Please design the rear cross member of an open platform that carries an admixture tank on a crane's trolley.

It sits between two upright posts, each 60 mm wide and 100 mm deep, whose inner faces are 1,640 mm apart. The side members that run forward from the posts are 120 mm high, and the new member's top and bottom should be level with theirs. Two angle bearers for the tank rest on its top, 330 mm either side of the middle. The tank weighs 200 kg when full, and half of that comes onto this member. The platform is splashed with concrete and hosed down. One goes into each machine, 20 a year.

Half of the tank's weight is about 1 kN, so each bearer puts 0.5 kN on the member, 490 mm from its end. The greatest moment is 0.5 × 0.49 = 0.25 kN m.

A rectangular tube 100 mm deep, 120 mm high and 4 mm thick matches both neighbours: it is flush with the posts front and back, and level with the side members. Its section modulus is about 60,000 mm³, so the stress is only 4 MPa. The fit decides the size here, not the strength, and mild steel S235 is enough.

The ends are sawn square at 1,640 mm, butt against the posts and are welded all round. That also closes the tube against water. There are no holes, because the bearers are welded on top. Paint goes on after welding.

CAD program (CadQuery, mm):

```python
"""Platform back."""

import cadquery as cq

PLATFORM_W = 1760
FRAME_TUBE = (120, 60, 4)
POST_TUBE = (100, 60, 4)


def box_tube(w, h, wall, length):
    """Rectangular tube along x, w wide in y; length on its centre line."""
    bore = (
        cq.Workplane("XY")
        .box(length, w - 2 * wall, h - 2 * wall)
        .edges("|X")
        .fillet(wall)
    )
    return (
        cq.Workplane("XY")
        .box(length, w, h)
        .edges("|X")
        .fillet(2 * wall)
        .cut(bore)
    )


ON_EDGE = (FRAME_TUBE[1], FRAME_TUBE[0], FRAME_TUBE[2])
PLATFORM_BACK = (POST_TUBE[0], *ON_EDGE[1:], PLATFORM_W - 2 * POST_TUBE[1])

result = box_tube(*PLATFORM_BACK)
```
